- The large pulley that turns a grinder's index table by a toothed belt.
- Belt: HTD 8M, 30 mm wide. The driving pulley has 24 teeth and flanges; the table must turn three times slower.
- Above: a steel shaft with an 87.95 mm pilot 4 mm long and six M6 threads on 104 mm.
- Below: the flange of a rotary joint, with an 87.95 mm pilot 6 mm long and the same six holes. One set of M6 x 55 screws holds both; the joint's flange is 8 mm thick and the shaft needs 12 mm of thread.
- Hoses and cables pass down the middle.
- Torque: 135 N m, with peaks of 390 N m, in steps of 120° always the same way.
- Dry, under the table.
- Yearly need: 120.

Three times 24 gives 72 teeth, which makes the ring 182 mm across. At the 390 N m peak the belt pulls with 390 / 0.091 = 4.3 kN, spread over many teeth. Aluminium 6061 carries that and keeps the turning mass low. I turn the ring from hollow bar, then mill the grooves half way from each face, so the cutter can stay short. It is anodised.

The teeth of an HTD belt widen at their roots. In plain slots 5.2 mm wide they would ride on the sharp edges at the rim and be cut. So each edge is rounded by 0.8 mm, after the belt maker's HTD 8M groove for 72 teeth. This opens the groove to 6.9 mm at the rim.

The screws settle the height: 55 − 8 − 12 = 35 mm. That leaves 2.5 mm beside the belt on each side. The driving pulley's flanges keep the belt in line, so this ring has none.

The bore is 88 mm right through, with a 1 mm chamfer at each end. It centres on the shaft from above and takes the joint from below. Six 6.6 mm holes pass the screws. At peak each one sees 390 / 0.052 / 6 = 1250 N across it. The holes have play, so friction between ring and shaft must carry this: at a coefficient of 0.15 each screw has to clamp with 1250 / 0.15 = 8.3 kN. Stainless screws of class 70 give only about 6 kN and would let the ring slip. The screws must be class 12.9, tightened to 16 N m, which gives about 13 kN.

The part in FreeCAD (millimetres):

```python
"""Toothed ring."""

import math
import FreeCAD as App
import Part
from FreeCAD import Vector

CLEAR = {3: 3.4, 4: 4.5, 5: 5.5, 6: 6.6, 8: 9, 10: 11, 12: 13.5, 16: 17.5}  # clearance holes
PULLEY_PILOT = 88
PULLEY_PCD = 104
PULLEY_Z = (580, 615)
PULLEY_GROOVE = (3.6, 5.2)  # deep, wide
PULLEY_EDGE = 0.8  # radius of the groove's edges, which clears the roots of the belt's teeth
BELT_PITCH = 8  # HTD 8M, 800 long
BELT_LINE = 0.686
TEETH = (72, 24)  # table, reducer
PULLEY_D = [n * BELT_PITCH / math.pi - 2 * BELT_LINE for n in TEETH]


def length(limits):
    return abs(limits[1] - limits[0])


def polar(radius, angle):
    return (radius * math.cos(math.radians(angle)), radius * math.sin(math.radians(angle)))


def circle(pcd, count, z):
    """Points on a bolt circle."""
    return [Vector(*polar(pcd / 2, 360 * k / count), z) for k in range(count)]


def toothed(k):
    r = PULLEY_D[k] / 2
    deep, wide = PULLEY_GROOVE
    half = wide / 2
    side = half + PULLEY_EDGE
    reach = math.sqrt((r - PULLEY_EDGE)**2 - side**2)  # an edge's round has its centre at (reach, side)
    lean = math.degrees(math.atan2(side, reach))
    rim = polar(r, lean)  # where the round meets the rim
    x, y = polar(PULLEY_EDGE, (lean - 90) / 2)  # from its centre to its middle
    root = r - deep + half  # centre of the groove's round bottom
    groove = [
        Vector(rim[0], -rim[1], 0),
        Vector(reach + x, -side - y, 0),
        Vector(reach, -half, 0),
        Vector(root, -half, 0),
        Vector(r - deep, 0, 0),
        Vector(root, half, 0),
        Vector(reach, half, 0),
        Vector(reach + x, side + y, 0),
        Vector(rim[0], rim[1], 0),
    ]
    pitch = 360 / TEETH[k]
    edges = []
    for i in range(TEETH[k]):
        turn = App.Rotation(Vector(0, 0, 1), i * pitch)
        a, b, c, d, e, f, g, h, j = [turn.multVec(p) for p in groove]
        following = App.Rotation(Vector(0, 0, 1), (i + 1) % TEETH[k] * pitch).multVec(groove[0])
        tip = Vector(*polar(r, (i + 0.5) * pitch), 0)
        edges += [
            Part.Arc(a, b, c).toShape(),
            Part.LineSegment(c, d).toShape(),
            Part.Arc(d, e, f).toShape(),
            Part.LineSegment(f, g).toShape(),
            Part.Arc(g, h, j).toShape(),
            Part.Arc(j, tip, following).toShape(),
        ]
    return Part.Face(Part.Wire(edges)).extrude(Vector(0, 0, length(PULLEY_Z)))


high = length(PULLEY_Z)
pilot = PULLEY_PILOT / 2

part = toothed(0)
part = part.cut(Part.makeCylinder(pilot, high))
part = part.cut(Part.makeCone(pilot + 1, pilot, 1))
part = part.cut(Part.makeCone(pilot, pilot + 1, 1, Vector(0, 0, high - 1)))
for place in circle(PULLEY_PCD, 6, 0):
    part = part.cut(Part.makeCylinder(CLEAR[6] / 2, high, place))

result = part
Part.show(result)
```
